- Two of these hold the side plates of a tracked mower apart and parallel, one at the front and one at the rear, 678 mm from each other.
- The plates' inner faces are 584 mm apart; the member fills the space between them.
- At the front, two 25.4 × 38.1 mm rails end square against its rear face, one beside each plate, with their centre line at the member's own height.
- At the rear, the sheet floor of the battery box lies on top and is joined to it.
- The cutting deck rises to 31 mm below the front member's centre line.
- Worst load: the machine stands on diagonally opposite track ends. That pushes one end of the member up and the other down with about 300 N, both ends held square.
- Rain and wash water reach it.
- Yearly need: 1,200, with one part for both places.

With both ends held and 300 N of shear, the member bends most at its welds: 300 N × 292 mm = 88 N m. A 25.4 × 38.1 × 2 mm box tube, standing on edge, has a section modulus of about 2,250 mm³, so the stress is 39 MPa. S235 is ample and welds easily.

The tube's 38.1 mm height matches the rails, so their ends can be welded along the full height. Its flat top gives the box floor a seat. It reaches 19 mm below its centre line, which leaves 12 mm over the raised deck.

It is sawn square to 584 mm. Both ends get welded shut against the plates, so a 4 mm hole in the lower wall lets hot air out during welding and water out afterwards. The hole sits at mid-length, where this load gives no bending. With nothing else on it, the same piece serves front and rear.

CAD program (OpenSCAD, mm):

```openscad
// Cross member.

$fn = 96;

RAIL_W = 25.4;
RAIL_H = 38.1;
RAIL_WALL = 2;
DRAIN_HOLE = 4;
SIDE_IN = 292;

module rounded_rectangle(w, h, r) {
    offset(r = r)
        square([w - 2 * r, h - 2 * r], center = true);
}

module box_tube(start, end) {
    translate([start, 0, 0])
        rotate([90, 0, 90])
            linear_extrude(height = end - start)
                difference() {
                    rounded_rectangle(RAIL_W, RAIL_H, 2 * RAIL_WALL);
                    rounded_rectangle(RAIL_W - 2 * RAIL_WALL, RAIL_H - 2 * RAIL_WALL, RAIL_WALL);
                }
}

difference() {
    box_tube(-SIDE_IN, SIDE_IN);
    translate([0, 0, -RAIL_H])
        cylinder(h = RAIL_H, d = DRAIN_HOLE);  // vents it for welding, and drains it
}
```
